Please design the foot of a palletizing robot. Datum: the vertical main axis at floor level, x forward.

- Floor: eight M24 anchors on an 800 mm circle, 7.5° either side of the diagonals; two 45 mm locating pins at x ±165, y −336. Keep within 1,300 × 900 mm.
- Gearbox on top: face at z 215, 200 mm spigot, sixteen M16 threads on a 296 mm circle, the first 11.25° off x, screwed from below, 140 mm hollow.
- Stop pin, 55 mm, rocking ±15° in the x direction on a 20 mm axle at y 335, z 45.
- Rear: a dry space for a 150 × 100 mm board and a battery, closed by a lid and a 518 × 156 mm connector plate. A 48 mm cable bundle runs from there through a 100 mm round seal and up the hollow.

Loads: about 28 kN m overturning and 12 kN m about the axis, or 18 when the arm crashes into the stop pin. Hosed down. 300 a year.

The shape is a hollow foot, a neck and a closed box in one piece, so I cast it in ductile iron in sand, with one core for the vault, cable tunnel and box, and mill the faces.

Overturning pulls the worst anchor with 4 × 28 / (8 × 0.8) = 17.5 kN and the worst gearbox screw with 4 × 28 / (16 × 0.296) = 24 kN. Each anchor stands in solid iron down to the floor. The neck's flange is 40 mm thick, with spot faces underneath for the screw heads. Six 18 mm ribs stiffen the vault.

The sole is relieved by 10 mm in three places, so the base stands on separate pads and water drains out. The whole base measures about 1,140 × 800 mm.

The lid's seat lies 6 mm below the rim, which takes a 3 mm gasket, squeezed to 2 mm, and a 3 mm lid. The stop pin's socket has walls sloped at 15°, so the pin leans on a flank and not on an edge.

The model, in build123d:

```python
"""Base."""

import math
from functools import cache
from typing import NamedTuple
from build123d import *

UP, DOWN, NEAR, FAR, FRONT, BACK = (0, 0, 1), (0, 0, -1), (0, -1, 0), (0, 1, 0), (1, 0, 0), (-1, 0, 0)
SIDES = (-1, 1)  # near, far
DRAFT = 2
LEAD_IN = 1  # chamfer at the mouth of a bore
DEBURR = 0.4
PITCH = {3: 0.5, 4: 0.7, 5: 0.8, 6: 1, 8: 1.25, 10: 1.5, 12: 1.75, 16: 2, 20: 2.5, 24: 3}
TAP_DRILL = {3: 2.5, 4: 3.3, 5: 4.2, 6: 5, 8: 6.8, 10: 8.5, 12: 10.2, 16: 14, 20: 17.5}
ON_FLOOR = (Align.CENTER, Align.CENTER, Align.MIN)


def polar(radius, angle):
    return radius * math.cos(math.radians(angle)), radius * math.sin(math.radians(angle))


def facing(at, out):
    """The place at a point whose z axis points along out."""
    return Location(Plane(origin=at, x_dir=UP if out[0] and out[1] else FAR if out[0] else FRONT, z_dir=out))


def spot(place, *point):
    """Where a point of a placed piece lies."""
    return tuple(round(v, 4) for v in (place * Pos(*point)).position)


def ring(at, out, circle, count, start=0):
    """Points evenly spaced on a bolt circle."""
    return tuple(spot(facing(at, out), *polar(circle / 2, start + 360 * k / count), 0) for k in range(count))


class Bore(NamedTuple):
    """A stepped bore from a machined face: steps of (diameter, depth from the face), widest first."""
    at: tuple
    out: tuple
    steps: tuple
    lead: float = LEAD_IN
    ramp: float = 0  # length of a lead-in that is flatter than 45 degrees
    taper: float = 0

    def walls(self):
        """Each step's (radius, z) corners: the mouth, the end of its lead-in, and the foot."""
        run, tops = self.ramp or self.lead / (1 - self.taper / 2), [0, *[depth for _, depth in self.steps]]
        return [[(d / 2 + self.lead, -top), *[((d - self.taper * z) / 2, -z) for z in (top + run, depth)]] for top, (d, depth) in zip(tops, self.steps)]


class Holes(NamedTuple):
    """Like holes from their mouths inward. seat: a spot face or counterbore (diameter, height) that stands on the mouth."""
    spots: tuple
    out: tuple
    d: float
    depth: float
    tapped: bool = False
    through: bool = False
    seat: tuple = ()
    pitch: float = 0
    reamed: bool = False
    point: float = 140

    @property
    def lead(self):
        return self.pitch or PITCH[self.d]

    @property
    def drill(self):
        return self.d if not self.tapped else self.d - self.pitch if self.pitch else TAP_DRILL[self.d]

    @property
    def drilled(self):
        return self.depth + (3 * self.lead if self.tapped and not self.through else 0)

    def places(self, lift=0):
        return [facing(at, self.out) * Pos(0, 0, lift) for at in self.spots]

    def mouths(self, lift=0):
        """Their own mouths, or those of their seats in a face that lies lift higher."""
        return Mouths(tuple(spot(place, 0, 0, 0) for place in self.places(lift)), self.out, self.seat[0] if lift else self.d)


class Mouths(NamedTuple):
    """The edges of like holes or counterbores that are countersunk to break them."""
    spots: tuple
    out: tuple
    d: float


def revolved(points):
    """A section of (radius, z) corners turned about z; a third number rounds its corner."""
    with BuildPart() as part:
        with BuildSketch(Plane.XZ) as section:
            Polygon(*[p[:2] for p in points], align=None)
            for r, z, corner in (p for p in points if len(p) > 2):
                fillet(section.vertices().sort_by_distance((r, z, 0))[0], corner)
        revolve(axis=Axis.Z)
    return part.part


def bore(*bores):
    """Cuts bores, each step with its lead-in, from the piece being built."""
    for seat in bores:
        line = [corner for wall in seat.walls() for corner in wall]
        add(facing(seat.at, seat.out) * revolved([(0, 1), (line[0][0], 1), *line, (0, line[-1][1])][::-1]), mode=Mode.SUBTRACT)


def drill(*patterns):
    """Cuts holes from the piece being built; blind ones end in the drill's point."""
    for holes in patterns:
        r, core = holes.d / 2, holes.drill / 2
        line = [(0, holes.seat[1]), (holes.seat[0] / 2, holes.seat[1]), (holes.seat[0] / 2, 0), (r, 0)] if holes.seat else [(0, 2), (r, 2)]
        line += [(r, -holes.depth)] + ([(core, -holes.depth), (core, -holes.drilled)] if holes.drilled > holes.depth else [])
        tool = revolved([*line, (0, -holes.drilled - (0 if holes.through else core * math.tan(math.radians(90 - holes.point / 2))))][::-1])
        add([place * tool for place in holes.places()], mode=Mode.SUBTRACT)


def countersink(*patterns):
    """Breaks the mouths of holes in the piece being built."""
    for mouths in patterns:
        tool = revolved([(0, -2 * DEBURR), (mouths.d / 2 - DEBURR, -2 * DEBURR), (mouths.d / 2 + DEBURR + 1, 1), (0, 1)])
        add([facing(at, mouths.out) * tool for at in mouths.spots], mode=Mode.SUBTRACT)


def rounded(corners, flowing=False):
    """A flat face inside corners (u, v, radius); the sections of a loft take flowing curves in place of arcs."""
    if sum(a[0] * b[1] - a[1] * b[0] for a, b in zip(corners, [*corners[1:], corners[0]])) < 0:
        corners = corners[::-1]
    points, arcs = [Vector(u, v) for u, v, _ in corners], []
    for k, (p, (_, _, r)) in enumerate(zip(points, corners)):
        a, b = (points[k - 1] - p).normalized(), (points[(k + 1) % len(points)] - p).normalized()
        half = math.radians(a.get_angle(b)) / 2
        run = r / math.tan(half)
        middle = (p + a * 0.42 * run, p + b * 0.42 * run) if flowing else (p + (a + b).normalized() * (r / math.sin(half) - r),)
        arcs.append((p + a * run, *middle, p + b * run))
    curve = Edge.make_bezier if flowing else Edge.make_three_point_arc
    return Face(Wire([edge for arc, after in zip(arcs, [*arcs[1:], arcs[0]]) for edge in (curve(*arc), Edge.make_line(arc[-1], after[0]))]))


def oblong(u0, u1, v0, v1, r):
    return rounded([(u0, v0, r), (u1, v0, r), (u1, v1, r), (u0, v1, r)])


def disc(centre, r):
    return Face(Wire.make_circle(r, Plane(origin=(*centre, 0), x_dir=(0, -1, 0), z_dir=UP)))


def pad(face, z0, z1, edge=0, draft=DRAFT):
    """A plan outline drawn out from z0 to z1 with draft, its far edge rounded."""
    with BuildPart() as part:
        extrude(face, abs(z1 - z0), dir=UP, taper=draft)
        if edge:
            fillet(part.faces().sort_by(Axis.Z)[-1].edges(), edge)
        if z1 < z0:
            mirror(about=Plane.XY, mode=Mode.REPLACE)
    return Pos(0, 0, z0) * part.part


def channel(face, x0, x1):
    """An outline (y, z) drawn out straight from x0 to x1."""
    return Plane.YZ * pad(face, x0, x1, draft=0)


def blended(part, solid, radius):
    """Adds a solid to the piece being built and rounds the inside corner where the two meet."""
    add(solid)
    fillet(part.edges(Select.NEW), radius)


WAIST_LOW = 215
WAIST_HOLLOW, WAIST_PILOT, PILOT_HEIGHT = 140, 200, 6
DOWEL_GRIP = 0.02
BASE_FRONT, BASE_REAR, BASE_HALF, FOOT_HEIGHT, HUMP_TOP = 410, -730, 400, 88, 152
BASE_HEEL, TROUGH_FRONT, TROUGH_HALF, TROUGH_TOP, TROUGH_FLOOR = -662, -385, 340, 206, 14
FOOT_PLAN = [(BASE_FRONT, 60, 200), (388, 208, 60), (322, 322, 120), (180, 386, 60), (60, BASE_HALF, 300), (-60, BASE_HALF, 300), (-520, TROUGH_HALF - 12, 20)]
BASE_CONE = [(0, 60), (352, 60), (346, 88), (207, 140, 80), (204, WAIST_LOW), (0, WAIST_LOW)]
SOLE_POCKET = [(-378, -325, 20), (-70, -372, 40), (-70, 372, 40), (-378, 325, 20)]
BASE_VAULT = [(0, 0), (368, 0), (356, 68), (335, 74), (242, 110), (204, 139), (184, 175), (0, 175)]
LID_X, LID_HALF, LID_SEAT = (-676, -398), 320, TROUGH_TOP - 6
TROUGH_ROOM = (-636, -422, -298, 298, 20)
TUNNEL, TUNNEL_START = (-62, 62, TROUGH_FLOOR + 4, 132, 25), -330
TRANSIT_AT, TRANSIT_D = (-360, 0, 72), 100  # the round hole through which the harness leaves the trough
SOLE_RELIEFS, RELIEF_HEIGHT = [(-120, 120, -420, -338, 12), (-120, 120, 338, 420, 12), (295, 430, -196, 196, 12)], 10  # it stands on separate pads, and the vault drains between them
NICHE_X, NICHE_HALF, NICHE_Z = -656, 262, (24, 186)  # seat of the socket plate
ANCHORS = Holes(tuple((*polar(400, 45 + 90 * k + 7.5 * s), FOOT_HEIGHT - 2) for k in range(4) for s in SIDES), UP, 30, FOOT_HEIGHT - 1.5, through=True, seat=(48, 8))
ANCHOR_MOUTHS = ANCHORS.mouths(2)
GUIDE_BORES = [Bore((x, -336, FOOT_HEIGHT), UP, ((45, FOOT_HEIGHT + 0.5),)) for x in (-165, 165)]
BASE_BORE = Bore((0, 0, WAIST_LOW), UP, ((WAIST_PILOT, PILOT_HEIGHT + 1), (WAIST_HOLLOW, 41)))
BASE_BOLTS = Holes(ring((0, 0, 177), DOWN, 296, 16, 11.25), DOWN, 17.5, 39, through=True, seat=(26, 4))
LID_SCREWS = Holes(tuple((x, y, LID_SEAT) for x in (LID_X[0] + 26, LID_X[1] - 12) for y in (-290, -100, 100, 290))
                   + tuple((-530, s * (LID_HALF - 11), LID_SEAT) for s in SIDES), UP, 6, 10, tapped=True)
NICHE_SCREWS = Holes(tuple((NICHE_X, y, z) for y in range(-244, 245, 122) for z in (NICHE_Z[0] + 13, NICHE_Z[1] - 13)), BACK, 6, 11, tapped=True)
BOARD_AT = (-525, 215, 30)
BOARD_HOLES = [(x, y) for x in (-69, 69) for y in (-44, 44)]
BOARD_POSTS = Holes(tuple((BOARD_AT[0] + x, BOARD_AT[1] + y, BOARD_AT[2]) for x, y in BOARD_HOLES), UP, 4, 10, tapped=True)
BATTERY_AT = (-560, 105, 30)
BATTERY_POSTS = Holes(tuple((BATTERY_AT[0], BATTERY_AT[1] + 42 * s, BATTERY_AT[2]) for s in SIDES), UP, 4, 10, tapped=True)
EARTH_POST = Holes(((-560, -130, 30),), UP, 6, 14, tapped=True)
BASE_SIDE_HOLE = Holes(((0, 2 - BASE_HALF, 58),), NEAR, 12, 18, tapped=True)
SKIRT_THREADS = [Holes(((-606, -347, 70), (-520, -345, 140), (0, 1 - BASE_HALF, 24)), NEAR, 8, 10, tapped=True), Holes(((BASE_FRONT - 1, 0, 24), (391, 180, 24)), FRONT, 8, 10, tapped=True)]
RIB_Z, RIB_COUNT, RIB_ANGLE = 12, 6, 30  # underside of the vault's ribs
BOTTOM_THREADS = Holes(ring((0, 0, RIB_Z), DOWN, 470, RIB_COUNT, RIB_ANGLE), DOWN, 5, 12, tapped=True)
STOP_R, STOP_D, STOP_SWING, STOP_PIVOT_Z, STOP_BOSS_TOP, STOP_AXLE = 335, 55, 15, 45, 114, (20, 100)  # socket and axle
STOP_WALL = STOP_D / 2 / math.cos(math.radians(STOP_SWING))
STOP_SOCKET = [(STOP_WALL + (max(z, 74) - STOP_PIVOT_Z) * math.tan(math.radians(STOP_SWING)), z) for z in (0, 74, STOP_BOSS_TOP)]  # half width, height
STOP_AXLE_HOLE = Holes(((0, BASE_HALF - 1, STOP_PIVOT_Z),), FAR, STOP_AXLE[0] - DOWEL_GRIP, STOP_AXLE[1] + 21, through=True, reamed=True)
STOP_PLATE_THREADS = Holes(tuple((x, STOP_R + y, STOP_BOSS_TOP) for x in (-56, 56) for y in (-36, 36)), UP, 5, 12, tapped=True)


@cache
def base_body():
    with BuildPart() as trough:
        add(pad(oblong(BASE_REAR - 40, TROUGH_FRONT + 22, -TROUGH_HALF - 10, TROUGH_HALF + 10, 40), 0, TROUGH_TOP, 8))
        split(bisect_by=Plane(origin=(BASE_HEEL, 0, 0), z_dir=(TROUGH_TOP, 0, BASE_HEEL - BASE_REAR)))
        fillet([e for e in trough.edges() if e.center().X < BASE_HEEL - 10], 7)
    with BuildPart() as body:
        add(pad(rounded(FOOT_PLAN + [(x, -y, r) for x, y, r in FOOT_PLAN[::-1]]), 0, FOOT_HEIGHT, 9))
        add(revolved(BASE_CONE))
        blended(body, trough.part, 16)
        add(pad(oblong(TROUGH_FRONT - 20, -150, -105, 105, 50), 70, HUMP_TOP, 20, 14))  # hump over the cable tunnel
        add(pad(oblong(-74, 74, STOP_R - 66, STOP_R + 52, 14), FOOT_HEIGHT - 10, STOP_BOSS_TOP, 4))
    return body.part


def sole_pockets():
    return [rounded(SOLE_POCKET), *[disc(polar(362, 26 * s), 44) for s in SIDES]]


def niche():
    return oblong(-NICHE_HALF, NICHE_HALF, *NICHE_Z, 12)


@cache
def base_room(stock=0):
    with BuildPart() as room:
        add(revolved(BASE_VAULT))
        add([pad(outline, 0, 66) for outline in sole_pockets()])
        with Locations((0, 0, RIB_Z)), PolarLocations(310, RIB_COUNT, RIB_ANGLE):
            Box(220, 18, 140, align=ON_FLOOR, mode=Mode.SUBTRACT)  # ribs
        with Locations(*[b.at for b in GUIDE_BORES], *ANCHORS.spots):
            Cylinder(40, 200, mode=Mode.SUBTRACT)
        add(channel(disc((STOP_R - 68, STOP_PIVOT_Z), 18), -12, 12))  # window in the rib behind the stop pin's axle
        add(pad(oblong(-68, 68, STOP_R - 56, BASE_HALF, 12), RIB_Z, STOP_BOSS_TOP, draft=0), mode=Mode.SUBTRACT)
        with BuildSketch(Plane.XZ.offset(-STOP_R)):
            Polygon(*STOP_SOCKET, *[(-x, z) for x, z in STOP_SOCKET[::-1]], align=None)
        extrude(amount=STOP_D / 2 + 0.9, both=True)
        add(pad(oblong(TROUGH_FRONT - 15, TUNNEL_START, -70, 70, 8), 4, 80, draft=0), mode=Mode.SUBTRACT)
        add(pad(oblong(*TROUGH_ROOM), TROUGH_FLOOR, TROUGH_TOP, draft=0))
        add(pad(oblong(TROUGH_ROOM[0] - 1, TROUGH_FRONT - 8, -326, 326, 24), TROUGH_FLOOR, TROUGH_TOP - 26, 10))
        add([channel(oblong(s * 300 - 22, s * 300 + 22, 120, 172, 12), -682, -620) for s in SIDES])  # cores out the rear corners
        add(channel(oblong(*TUNNEL), TUNNEL_START, -150))  # cable tunnel
        add(channel(disc(TRANSIT_AT[1:], TRANSIT_D / 2), -440, TUNNEL_START + 1))
        add(channel(niche(), BASE_REAR - 1, NICHE_X - stock))
        add(channel(oblong(-NICHE_HALF + 30, NICHE_HALF - 30, NICHE_Z[0] + 24, NICHE_Z[1] - 24, 10), NICHE_X - stock - 1, NICHE_X + 30))
        for posts in (BOARD_POSTS, BATTERY_POSTS, EARTH_POST):
            add([pad(disc((x, y), 1.75 * posts.d), TROUGH_FLOOR - 2, z) for x, y, z in posts.spots], mode=Mode.SUBTRACT)
    return room.part


with BuildPart() as base:
    add(base_body())
    add(base_room(), mode=Mode.SUBTRACT)
    add(pad(oblong(*LID_X, -LID_HALF, LID_HALF, 14), LID_SEAT, TROUGH_TOP + 2, draft=0), mode=Mode.SUBTRACT)
    add([pad(oblong(*relief), -1, RELIEF_HEIGHT, draft=0) for relief in SOLE_RELIEFS], mode=Mode.SUBTRACT)
    bore(BASE_BORE, *GUIDE_BORES)
    drill(ANCHORS, BASE_BOLTS, LID_SCREWS, NICHE_SCREWS, BOARD_POSTS, BATTERY_POSTS, EARTH_POST, BASE_SIDE_HOLE, *SKIRT_THREADS, STOP_AXLE_HOLE, STOP_PLATE_THREADS, BOTTOM_THREADS)
    countersink(ANCHOR_MOUTHS, *[threads.mouths() for threads in (BASE_SIDE_HOLE, *SKIRT_THREADS)])

result = base.part
```
